Please design the panel that closes the tail of a robot car's box and holds its power switch and charging jack. The depot takes it off to reach the motors.

Datum: centre of the panel's outer face, depths measured forward into the box.
- Two side rails, outer faces 108 mm apart and 35 mm high, start 2 mm deep. There they are 15.4 mm high, widening at 45° to 27.4; full height starts 11.7 mm deep.
- The rails have M3 threads in their top and bottom faces, 47 mm either side of centre and 16.5 deep.
- Lid and floor, 1.5 mm thick, lie on those faces and begin 21 mm deep. The outside should run on flush with them.
- Switch: M6 bush, 15 mm to the car's left at mid-height, nuts 8 across flats. Jack: M8 bush, 15 mm to the right, nut 11 across flats.

Plugging in and switching push with up to 30 N. Used indoors among dust; 3,000 a year.

The panel has to wrap the rails' ends and meet lid and floor flush, so I fold it from the same thickness as they have, 1.5 mm. 5052-H32 takes the four 45° bends at an inner radius of 1.5 mm. Laser cutting and a brake need no die, and a powder coat finishes it.

In section, once screwed down, it is a shallow tray, 38 mm high outside. A flat middle slopes back at 45° over 10.5 mm to two flanges that lie on the rails and end 20.5 mm deep, a 0.5 mm seam from lid and floor. The folds also stiffen the panel against 30 N on the switch or jack.

Folded square, the panel would jam on the rails: its flanges would stand 35 mm apart inside, just the rails' height, and 0.07 mm of powder on each face would leave 34.86 mm. So each of the four bends stops 0.75° short of 45°, and the flanges stand 1.5° open, about 35.3 mm apart at their roots and 35.8 mm at their edges, until the screws draw them onto the rails. Powder leaves 35.2 mm at the roots, which still passes rails that carry the same coat and measure 35.14 mm. The model shows the panel as folded, with its flanges open.

The middle stays flat for 14.5 mm between its bends. The jack's nut measures 12.7 mm over its corners, so it seats fully. The holes are 6.4 and 8.4 mm for the two bushes. Four 3.4 mm holes, in line through both flanges, take the rail screws.

The model, in CadQuery:

```python
"""Rear plate."""

import math

import cadquery as cq

SHEET, BEND_R = 1.5, 1.5
M3_CLEAR = 3.4
BOX_W, BOX_L, RAIL_H = 108, 170, 35
BOX_H = RAIL_H + 2 * SHEET
LID_L, SEAM, END_SLOPE = 128, 0.5, 10.5
END_DEPTH = (BOX_L - LID_L) / 2 - SEAM
END_SPLAY = 1.5  # degrees by which the flanges stand open until the screws draw them onto the rails
BOX_SCREW_X = 47
END_SCREW_Y = 68.5
PANEL_X = 15
SWITCH_HOLE = 6.4
JACK_HOLE = 8.4
SIDES = (1, -1)
END_SCREW_Z = BOX_L / 2 - END_SCREW_Y


def folded(points, thickness, radius, width):
    """A bent sheet along X whose outer faces run through the (y, z) points, turning left."""
    outer = [cq.Vector(y, z, 0) for y, z in points]
    normals = [cq.Vector(a.y - b.y, b.x - a.x, 0).normalized() for a, b in zip(outer, outer[1:])]
    inner = [
        p + (m + n) * (thickness / (1 + m.dot(n)))
        for p, m, n in zip(outer, normals[:1] + normals, normals + normals[-1:])
    ]
    sheet = (
        cq.Workplane("YZ")
        .polyline([(p.x, p.y) for p in outer + inner[::-1]])
        .close()
        .extrude(width / 2, both=True)
    )
    for corners, r in ((outer[1:-1], radius + thickness), (inner[1:-1], radius)):
        centers = [cq.Vector(0, p.x, p.y) for p in corners]
        sheet = (
            sheet.edges("|X")
            .filter(lambda e: any((e.Center() - c).Length < 0.001 for c in centers))
            .fillet(r)
        )
    return sheet


PANEL_HOLES = [(PANEL_X, SWITCH_HOLE), (-PANEL_X, JACK_HOLE)]
holes = PANEL_HOLES

half = BOX_H / 2
# As folded: the slopes lean out by half the splay and the flanges by all of it; the screw holes move with them
slope_angle = math.radians(45 - END_SPLAY / 2)
slope_length = END_SLOPE * math.sqrt(2)
flange_angle = math.radians(90 - END_SPLAY)
foot = (half - END_SLOPE, 0)
root = (foot[0] + slope_length * math.cos(slope_angle), slope_length * math.sin(slope_angle))
screw, rim = [
    (
        root[0] + (depth - END_SLOPE) * math.cos(flange_angle),
        root[1] + (depth - END_SLOPE) * math.sin(flange_angle),
    )
    for depth in (END_SCREW_Z, END_DEPTH)
]
side = [foot, root, rim]

plate = folded([(-y, z) for y, z in side[::-1]] + side, SHEET, BEND_R, BOX_W)
plate = plate.cut(
    cq.Workplane("XZ")
    .pushPoints([(s * BOX_SCREW_X, screw[1]) for s in SIDES])
    .circle(M3_CLEAR / 2)
    .extrude(BOX_H, both=True)
)
for x, d in holes:
    plate = (
        plate.copyWorkplane(cq.Workplane("XY", origin=(0, 0, SHEET)))
        .pushPoints([(x, 0)])
        .hole(d, SHEET)
    )

result = plate
```
